Inside a belt tensioner's strut, this part holds the oil that damps the rod. Heights are from the floor of the aluminium fitting that it stands in, a recess 24 mm across and 5.2 mm deep, whose lip can be staked over.

The steel rod is 7.975 mm thick, with a head 9.92 mm across and 4 mm long at its lower end. The head's upper face must be stopped at height 32.5. The rod then travels 20 mm inward, until the flat face of a steel seat on it, 13 mm across, must be stopped at 50.9. The main spring, 14.3 mm inside and 21.5 mm outside, presses down at height 2.5 with 390 to 910 N. A valve seat, 11.03 × 3 mm, goes in from below, over a retainer's brim, 10.8 × 0.4 mm.

Oil peaks at 300 bar and may escape only slowly, past the rod.

Everything hangs on one narrow gap. The upper 18 mm is bored to 8 mm, which leaves 0.025 mm on the rod's diameter for the oil to seep through. Below it the chamber is 10 mm wide. The step between them, at 32.5 mm, stops the rod's head, and the oil squeezed past the head softens the blow. The sleeve's top, at 50.9 mm, is the inward stop.

At the foot, a flange 24.05 mm across and 2.5 mm thick is a press fit in the recess and carries the spring. A 14 mm pilot above it centres the coils, and the 13 mm barrel keeps clear of them.

The valve's bore is 11 mm and 3.4 mm deep. The wall is weakest just above the flange, 14 mm outside: 30 × (14² + 11²) / (14² − 11²) = 127 MPa from the oil.

Stops and gap must not wear, so it is 16MnCr5, cold extruded, case hardened, with the bores ground in one holding.

The part in OpenSCAD (millimetres):

```openscad
// Pressure sleeve. Its flange seats the main spring, and the step between chamber and guide ends the outward stroke.

$fn = 96;

STRUT_L = 114;
STROKE = 20;
FLOOR_X = 17.3;
// the steel seat at each end of the spring
SEAT_D = 24;
SEAT_T = 2.5;
PILOT_D = 14;
PILOT_L = 6;
BARREL_D = 13;
CHAMBER_D = 10;
CHAMBER_L = 32.5;
GUIDE_D = 12;
PLUNGER_D = 8;
VALVE_D = 11;
VALVE_T = 3;
RETAINER_T = 0.4;
PRESS = 0.05;
// lead-ins, and the root of a steel flange
CHAMFER = 0.4;
ROOT_R = 0.5;
SPRING_X = FLOOR_X + SEAT_T;
SHOULDER_X = STRUT_L - SPRING_X - PILOT_L;
PRESSURE_SLEEVE_L = SHOULDER_X - STROKE - FLOOR_X;

seat = (SEAT_D + PRESS) / 2;
top = PRESSURE_SLEEVE_L;
eps = 0.01;

module body() {
    root = [for (a = [270 : -7.5 : 180])
        [PILOT_D / 2 + ROOT_R + ROOT_R * cos(a), SEAT_T + ROOT_R + ROOT_R * sin(a)]];

    rotate_extrude()
        polygon(concat(
            [
                [0, 0],
                [seat - CHAMFER, 0],
                [seat, CHAMFER],
                [seat, SEAT_T]
            ],
            root,
            [
                [PILOT_D / 2, SEAT_T + PILOT_L - 1.5],
                [BARREL_D / 2, SEAT_T + PILOT_L],
                [BARREL_D / 2, CHAMBER_L + 1],
                [GUIDE_D / 2, CHAMBER_L + 3],
                [GUIDE_D / 2, top - CHAMFER],
                [GUIDE_D / 2 - CHAMFER, top],
                [0, top]
            ]
        ));
}

module pressure_sleeve() {
    difference() {
        body();

        for (bore = [[VALVE_D, VALVE_T + RETAINER_T], [CHAMBER_D, CHAMBER_L], [PLUNGER_D, top + eps]])
            translate([0, 0, -eps])
                cylinder(d = bore[0], h = bore[1] + eps);

        // lead-in from the chamber to the guide
        translate([0, 0, CHAMBER_L - eps])
            cylinder(r1 = PLUNGER_D / 2 + CHAMFER + eps, r2 = PLUNGER_D / 2 - eps, h = CHAMFER + 2 * eps);
    }
}

pressure_sleeve();
```
